Hire customers take the memory card out of a camera pod after each job. A small screwed lid covers the slot, and this part seals it against splashes.
- Seat: a flat printed frame, 31 x 18 mm with 1.5 corners.
- In its middle is a finger well of 17 x 11, which must stay open.
- Two M2 screws pass through the seat, 24 apart on the long centre line.
- The closed lid stops 0.7 above the frame.
- The lid is light plastic, 2 thick, and must not bow.
- The part must not fall off or get lost when the lid is away.
- 80 a year.

With only two small screws and a thin lid, the seal has to close at a very low force. Closed-cell sponge of 1 mm is squeezed by 30% in the 0.7 gap, and takes up the roughness of the printed frame. A self-adhesive back keeps it on the frame when the lid is off.

It is laser-cut to the frame's own outline, 31 x 18, with a window of 17 x 11 over the well, so fingers and card pass freely. The screws have to go through the sponge, in holes of 2.4. Between each hole and the window there are 2.3 mm of foam, and the same to the outer edge, so water that creeps along a screw still meets a seal before the well. The long sides are 3.5 wide.

The part in CadQuery (millimetres):

```python
"""Cap gasket."""

import cadquery as cq

CLEAR = {1.7: 1.9, 2: 2.4, 2.2: 2.5, 2.5: 2.9, 3: 3.4, 4: 4.5}  # ISO 273 medium for the metric sizes
FRAME_W = 31
FRAME_D = 18
CAP_PITCH = 24
WELL = (17, 11, 3.5)
CAP_GASKET_T = 1

well = (
    cq.Workplane("XY")
    .rect(*WELL[:2])
    .extrude(CAP_GASKET_T)
    .edges("|Z")
    .fillet(0.5)
)

gasket = (
    cq.Workplane("XY")
    .rect(FRAME_W, FRAME_D)
    .extrude(CAP_GASKET_T)
    .edges("|Z")
    .fillet(1.5)
    .cut(well)
    .faces(">Z")
    .workplane(origin=(0, 0, CAP_GASKET_T))
    .pushPoints([(-CAP_PITCH / 2, 0), (CAP_PITCH / 2, 0)])
    .hole(CLEAR[2])
)

result = gasket
```
